In each leg of a positioner, one slide rides crosswise on another. This part joins them; 120 a year. Origin: middle of the lower slide's moving rail, on its top face; x along that rail, in mm.

- Lower rail: 60 × 11, M3 threads at x ±7.5 and ±22.5, usable to 4 deep. Two 3 mm dowels at x ±14 stand 3 high. The lower slide's fixed body, 60 long and 30 wide, lies 0.5 below the rail's top. It stands on a base plate that ends 32 from the body's middle, toward +x. The rail travels 21 either way.
- Upper slide: its seat is 60 long across x and 30 wide, centred at x 9. It has M2 threads at x −0.5 and 18.5, y ±27, open downwards and 4.5 deep.
- Two 2 mm dowels, 6 long, locate it at (−0.5, ±15) and stand 3 high.
- A key must reach an adjusting screw in the upper slide from below, at (12.6, 10). The screw is M1.6, and its end stands 0.17 out of the seat.
- The lower joint is screwed first, from above.
- Load: 8 N down and 5 N sideways, or 25 N up when the unit is lifted. Height: 8 at most.

Two slides at right angles leave a cross as the natural outline: one arm 60 × 30 mm along the lower rail, the other 30 × 60 across it, shifted by 9. A full plate would only add weight in the corners. I mill it from 7075 aluminium, with 2.5 mm radii in the inner corners.

The M3 heads set the 6 mm thickness. They must vanish below the upper slide's seat, so their counterbores are 3.2 deep, which leaves 2.8 under the heads. A 6 mm screw then enters the rail by 3.2 mm, within its 4. From below, the M2 heads sink 2 mm and keep 4 mm of grip.

The upper slide's dowels are pressed in here. The holes for the rail's dowels are 0.05 mm larger than the dowels, so the rail slips in without loading its rollers. A 2 mm hole lets the key through, but only with the lower slide run out: at mid-travel its body covers the hole. Run out by 21 toward +x, the hole's middle stands 33.6 from the body's middle, 1.6 beyond the base plate.

The part in CadQuery (millimetres):

```python
"""Cross slide."""

import math
import cadquery as cq

CLEARANCE = {1.6: 1.8, 2: 2.4, 3: 3.4, 6: 6.6}
COUNTERBORE = {1.6: 3.3, 2: 4.2, 3: 6, 6: 11}
DRILL_POINT = 140
DOWEL_D = 2
RAIL_DOWEL_D = 3
DOWEL_DEPTH = 3.5
DOWEL_RUN_OUT = 0.6
REAM_STOCK = 0.1
DOWEL_SLIP = 0.05  # a dowel is pressed into the bare piece below and slips into the one above, so that no roller is loaded
LEAD_IN = 0.3
EDGE = 0.3
STAGE_L = 60
STAGE_W = 30
RAIL_PITCH = 15
RAIL_HOLES_X = [k * RAIL_PITCH for k in (-1.5, -0.5, 0.5, 1.5)]
RAIL_DOWELS_X = [-14, 0, 14]
RAIL_SCREW_Y = 9.5
MOUNT_X = 27
MOUNT_HOLES = [(x, y) for x in (-MOUNT_X, MOUNT_X) for y in (-RAIL_SCREW_Y, RAIL_SCREW_Y)]
MOUNT_DOWELS = [(x, -RAIL_SCREW_Y) for x in (-RAIL_PITCH, RAIL_PITCH)]
MOUNT_GRIP = 4  # metal under the head of a mounting screw
FRAME_X = -26
TRACK_Y = 3.6  # from the upper slide's middle line to its adjusting screw
FRICTION_SCREW, KEY_HOLE_D = (FRAME_X + 16, TRACK_Y), 2  # the adjusting screw, in the upper slide's own x and y; set from below through a hole in this part, in which the screw's end lies
RADIAL_X = 80.5
TANGENT_X = 89.5
CROSS_T, CROSS_R = 6, 2.5
LINK_GRIP = 2.8  # metal under the head of a screw into the lower rail, whose threads are usable to 4 deep
CROSS_BORE_DEPTH = CROSS_T - LINK_GRIP
TANGENT_ON_CROSS = TANGENT_X - RADIAL_X


def along(xs, y=0):
    return [(x, y) for x in xs]


def dowel_hole(d=DOWEL_D):
    r, drill_r = d / 2, (d - REAM_STOCK) / 2
    bottom = DOWEL_DEPTH + DOWEL_RUN_OUT
    point = drill_r / math.tan(math.radians(DRILL_POINT / 2))
    return (
        cq.Workplane("XZ")
        .polyline([
            (0, 0),
            (r + LEAD_IN, 0),
            (r, -LEAD_IN),
            (r, -DOWEL_DEPTH),
            (drill_r, -DOWEL_DEPTH),
            (drill_r, -bottom),
            (0, -bottom - point),
        ])
        .close()
        .revolve(360, (0, 0), (0, 1))
        .val()
    )


mount_dowel = dowel_hole()
rail_dowel = dowel_hole(RAIL_DOWEL_D + DOWEL_SLIP)

cross = (
    cq.Workplane("XY")
    .rect(STAGE_L, STAGE_W)
    .extrude(CROSS_T)
    .union(cq.Workplane("XY").center(TANGENT_ON_CROSS, 0).rect(STAGE_W, STAGE_L).extrude(CROSS_T))
)
cross = (
    cross.edges("|Z")
    .filter(lambda e: abs(e.Center().y) < STAGE_L / 2 - EDGE and abs(e.Center().x) < STAGE_L / 2 - EDGE)
    .fillet(CROSS_R)
)
cross = cross.faces("|Z").edges().chamfer(EDGE)

cross = (
    cross.faces(">Z")
    .workplane(origin=(0, 0, CROSS_T))
    .pushPoints(along(RAIL_HOLES_X))
    .cboreHole(CLEARANCE[3], COUNTERBORE[3], CROSS_BORE_DEPTH)
)
cross = (
    cross.faces("<Z")
    .workplane(origin=(TANGENT_ON_CROSS, 0, 0))
    .transformed(rotate=(0, 0, 90))
    .pushPoints(MOUNT_HOLES)
    .cboreHole(CLEARANCE[2], COUNTERBORE[2], CROSS_T - MOUNT_GRIP)
)
cross = (
    cross.faces(">Z")
    .workplane(origin=(TANGENT_ON_CROSS, 0, CROSS_T))
    .transformed(rotate=(0, 0, -90))
    .pushPoints(MOUNT_DOWELS)
    .cutEach(lambda loc: mount_dowel.moved(loc), True)
    .pushPoints([FRICTION_SCREW])  # clear of the lower slide's body and base plate when that slide is run out toward +x
    .hole(KEY_HOLE_D)
)
cross = (
    cross.faces("<Z")
    .workplane(origin=(0, 0, 0))
    .pushPoints(along(RAIL_DOWELS_X[::2]))
    .cutEach(lambda loc: rail_dowel.moved(loc), True)
)

result = cross
```
